Pressed by a thumb with less than 20 N, this piece spreads two jaws to free a dental bur, and a spring then returns it. Heights run from a fixed washer: at rest its underside stands 0.8 mm up and the washer is its stop; the jaws' ribs reach up to 0.7 mm with their faces 1.55 mm from the axis, and must be moved to at least 1.93 mm. The bur's end, 2.35 mm across, stands 0.9 mm up; the return spring is 6.3 mm outside, of 0.5 mm wire, and needs 1.85 mm when pressed. A cap with an 8.3 mm bore and, from 1.35 mm up, a 7.7 mm hole keeps the piece in; its top is at 1.65 mm. 4,000 a year, wiped, oiled and steamed.

The thumb, the spring, the cap and the jaws all meet here, so one piece of stainless 303 does everything. It is turned, its cone is milled, and it is polished for cleaning.

A hollow cone hangs in the middle. Its 2.95 mm tip stands just between the ribs at rest and widens at 45° to 4.05 mm, which moves each rib to 2.03 mm. That is reached after 0.5 mm of the 0.8 mm stroke, and the rest covers a press off centre. A blunter cone would need more thumb force. I estimate 9 N oiled and 14 N nearly dry, to be tested. A hole in the cone, 2.65 mm wide and 1.5 mm deep, clears the bur's end by 0.45 mm when pressed.

Round the cone is the spring's room, 6.5 mm across and 1.85 mm deep, under a crown of 0.3 mm. A flange, 8.2 × 0.55 mm, is caught by the cap and lands on the washer. The top is 7.5 mm across and stays 0.5 mm proud of the cap when fully pressed, so the thumb can reach the stop.

The part in CadQuery (millimetres):

```python
"""Button, top up. z = 0 is its underside, which at rest stands STROKE above the washer.

UPPER_Z and the heights worked out from it, up to BUTTON_Z, count from a level 5.6 below the washer's top.
"""

from math import radians, tan
import cadquery as cq

EDGE = 0.1
BEARING_W = 2
UPPER_Z = 2.7
TUBE_TOP = UPPER_Z + BEARING_W
DISC_FLOOR = 0.3
DISC_H = 0.8
JAW_Z = TUBE_TOP + DISC_FLOOR
JAW_T = 1.3
WASHER_Z = TUBE_TOP + DISC_H
WASHER_T = 0.1
WASHER_TOP = WASHER_Z + WASHER_T
STROKE = 0.8  # twice what the cone needs, so that the jaws also open if the button is pressed at its edge
BUTTON_Z = WASHER_TOP + STROKE
BUTTON_D, BUTTON_H = 7.5, 2.15
FLANGE_D = 8.2
FLANGE_T = 0.55
BUTTON = [(0, 0), (FLANGE_D / 2, 0), (FLANGE_D / 2, FLANGE_T - EDGE), (FLANGE_D / 2 - EDGE, FLANGE_T), (BUTTON_D / 2, FLANGE_T), (BUTTON_D / 2, BUTTON_H), (0, BUTTON_H)]
CAM_ENTRY = 0.05  # at rest the cone stands this far between the ribs
CAM_D, CAM_TIP_D, CAM_ANGLE = 4.05, 2.95, 45
CAM_L = BUTTON_Z - JAW_Z - JAW_T + CAM_ENTRY
CAM_HOLE, CAM_HOLE_L = 2.65, 1.5  # room for the bur's end
SPRING_ROOM_D, SPRING_ROOM_L = 6.5, 1.85

CAM = [(0, -CAM_L), (CAM_TIP_D / 2, -CAM_L), (CAM_D / 2, (CAM_D - CAM_TIP_D) / 2 / tan(radians(CAM_ANGLE)) - CAM_L), (CAM_D / 2, SPRING_ROOM_L), (0, SPRING_ROOM_L)]

spring_room = cq.Workplane("XY").circle(SPRING_ROOM_D / 2).extrude(SPRING_ROOM_L)
cam = cq.Workplane("XZ").polyline(CAM).close().revolve(360, (0, 0, 0), (0, 1, 0))
cam_hole = cq.Workplane("XY", origin=(0, 0, -CAM_L)).circle(CAM_HOLE / 2).extrude(CAM_HOLE_L)

button = (
    cq.Workplane("XZ")
    .polyline(BUTTON)
    .close()
    .revolve(360, (0, 0, 0), (0, 1, 0))
    .faces(">Z")
    .edges()
    .fillet(0.5)
    .cut(spring_room)
    .union(cam)
    .cut(cam_hole)
)

result = button
```
